A mower's cutting deck hangs from four swinging arms. This piece joins the deck to one of the two rear arms. The datum is the arm's pin with the deck hanging at rest.
- Pin: 12 mm, level, across the machine. It leaves 7 mm of length for this part between two washers.
- Deck: flat 4 mm steel, top face 40 mm below the pin; permanent joint.
- The deck must be free to rise 22 mm when it meets a hump.
- The front arms place the deck fore and aft. Here the pin needs 3 mm of freedom each way, so that levelling the deck binds nothing.
- Loads: 140 N hanging, 420 N over bumps, 200 N sideways on a steep bank.
- Grass, mud and vibration.
- Make 600 a year.

All the freedom asked for lies in one plane, so a single opening in a flat plate provides it. I cut the lug from 6 mm S235, which fits the pin's 7 mm and welds to the deck.

The opening is 18.3 mm wide: the 12 mm pin, 0.3 mm of play and 3 mm each way. It is 34.3 mm high, so the deck hangs on the upper edge and can rise 22 mm before the pin meets the lower one. That leaves 12 mm of plate above the deck.

Over the pin, 8.8 mm of metal spans the opening. As a simple beam it sees 420 × 18.3 / 4 over 78 mm³, or 25 MPa. The foot spreads to 56 mm for the weld. Sideways, 200 N at the pin bends it with about 26 MPa beside the opening's lower corners. The top is rounded.

The part in build123d (millimetres):

```python
"""Rear deck lug."""

import math
from build123d import *

THICK = 6


def polar(centre, radius, degrees):
    return centre[0] + radius * math.cos(math.radians(degrees)), centre[1] + radius * math.sin(math.radians(degrees))


REAR_PIVOT = (415, 256)
ARM_R = 215
ARM_DROP = 15
ARM_PIN = polar((0, 0), ARM_R, -ARM_DROP)
PIVOT_D = 12
PIN_PLAY = 0.3
DECK_FLOAT = 22  # a hump lifts the deck so far in the slots of its lugs
DECK_SHIFT = 3  # the rear pins move so far to and fro in their lugs once the tie rods have levelled the deck
DECK_Z = 160


def outline(*corners):
    """A polygon through (x, y) or (x, y, radius) corners."""
    edges, ends = [], []
    for before, here, after in zip(corners[-1:] + corners[:-1], corners, corners[1:] + corners[:1]):
        at = Vector(*here[:2])
        a, b = (Vector(*before[:2]) - at).normalized(), (Vector(*after[:2]) - at).normalized()
        radius, half = here[2] if len(here) > 2 else 0, math.radians(a.get_angle(b)) / 2
        ends.append((at + a * radius / math.tan(half), at + (a + b).normalized() * radius * (1 / math.sin(half) - 1), at + b * radius / math.tan(half)) if radius else (at, at, at))
    for (start, middle, end), (following, _, _) in zip(ends, ends[1:] + ends[:1]):
        edges += [Edge.make_three_point_arc(start, middle, end)] if (end - start).length > 1e-6 else []
        edges += [Edge.make_line(end, following)] if (following - end).length > 1e-6 else []
    face = Face(Wire(edges))
    return face if face.normal_at().Z > 0 else -face


pivot = REAR_PIVOT
shift = DECK_SHIFT

height, wide = pivot[1] + ARM_PIN[1] - DECK_Z, PIVOT_D + PIN_PLAY
with BuildPart() as lug:
    with BuildSketch(Plane.XZ):
        add(outline((-30, -height), (26, -height), (14, 15, 13), (-14, 15, 13)))
        with Locations((0, -DECK_FLOAT / 2)):
            if shift:
                RectangleRounded(wide + 2 * shift, wide + DECK_FLOAT, wide / 2, mode=Mode.SUBTRACT)
            else:
                SlotCenterToCenter(DECK_FLOAT, wide, rotation=90, mode=Mode.SUBTRACT)
    extrude(amount=THICK / 2, both=True)

result = lug.part
```
